The battery lid of a drone is held shut by a catch, opened with one finger and no tool. From the middle of the lid's lower edge, two M3 screws stand 14 mm to each side and 9.5 mm up the lid's face. Below, the body's wall bends 10° away from the line of that face, runs down 52.5 mm and ends in a free edge, 2 mm thick, which the catch must hold. A sheet-metal flange lies against the wall's inside and runs on below that edge. A cover block 44 mm wide and 17 mm high clamps the catch to the lid, and a 7 mm sealing washer, squeezed to 0.8 mm, lies under it at each screw. Foam seals push the lid up with perhaps 50 N. It sees rain, sun and gloves; 30 a year.

A one-piece catch bends each time the lid is opened, and only 30 a year are made. PA12 printed from powder is tough, springy and needs no mould.

The pad matches the cover block, 44 x 17 mm. Shallow pockets hold the washers, and the pad stands 0.15 mm off the lid so that the washers are what bears.

From it a strap 20 mm wide follows the 10° bend down the wall, and thins from 3 mm just below the bend to 2.7 mm at the hook. Its hook reaches 1.6 mm under the 2 mm edge, and stops 0.4 mm short of the flange behind. Lifting it clear over 53 mm strains the strap by about 3 x 3 x 1.6 / (2 x 53²) = 0.26 %, which nylon stands many times. The hook's face is undercut by 0.2 mm, so the seals' push draws it in. 50 N over 54 mm² of strap is under 1 MPa in tension; pulling about 2.5 mm off the strap's middle, it adds some 5 MPa in bending.

Below the hook the tip flares out 11 mm from the wall, for a gloved finger.

The model, in build123d:

```python
"""Hasp. A springy strap whose hook snaps under the shell's lower edge; a finger lifts its flared tip to free the lid."""

from math import cos, radians, sin
from build123d import *

CLEAR = {3: 3.4, 4: 4.5}
SKIRT_Z = 432
LID_Z = 484
SKIRT_LEAN = 8
FRONT_LEAN = 18
SEAL_SET = 0.8
LATCH_W, LATCH_H, LATCH_T, LATCH_PITCH, HASP_W, HASP_T = 44, 17, 7, 14, 20, 2.7
UP = (Align.CENTER, Align.CENTER, Align.MIN)
CUT, SIDES = Mode.SUBTRACT, (-1, 1)


def polar(r, angle, z=0):
    return Vector(r * cos(radians(angle)), r * sin(radians(angle)), z)


def outline(points, plane=Plane.XZ):
    """A face with a closed outline, on the given plane."""
    with BuildSketch(plane) as sketch:
        with BuildLine():
            Polyline(*points, close=True)
        make_face()
    return sketch.sketch


def block(xs, ys, zs):
    return Solid.make_box(xs[1] - xs[0], ys[1] - ys[0], zs[1] - zs[0], Plane((xs[0], ys[0], zs[0])))


HASP_KINK = FRONT_LEAN - SKIRT_LEAN
HASP_L = (LID_Z - SKIRT_Z) / cos(radians(SKIRT_LEAN)) + 0.3

down, out = polar(1, 180 + HASP_KINK), polar(1, 90 + HASP_KINK)
strap = [(0, 0.3), (HASP_L, 0.3), (HASP_L - 0.2, -1.6), (HASP_L + 0.8, -1.6), (HASP_L + 6, 1.5), (HASP_L + 11, 11), (HASP_L + 8.8, 12.2), (HASP_L + 4.4, 4), (HASP_L, 0.3 + HASP_T), (0, 0.3 + HASP_T)]
with BuildPart() as part:
    extrude(outline([(3, 0), (0, 0), *[down * a + out * b for a, b in strap[1:]], (3, HASP_T)], Plane.YZ), HASP_W / 2, both=True)
    with BuildSketch():
        RectangleRounded(LATCH_W, LATCH_H, 4, align=(Align.CENTER, Align.MIN))
    extrude(amount=HASP_T)
    add(block((-LATCH_W / 2, LATCH_W / 2), (0, LATCH_H), (HASP_T, LATCH_T)), mode=CUT)
    add(block((-LATCH_W / 2, LATCH_W / 2), (-1, LATCH_H), (-1, 0.15)), mode=CUT)  # stands off the lid on two sealing washers
    with Locations([(s * LATCH_PITCH, LATCH_H / 2 + 1) for s in SIDES]):
        Hole(CLEAR[3] / 2)
        Cylinder(3.7, SEAL_SET, align=UP, mode=CUT)

result = part.part
```
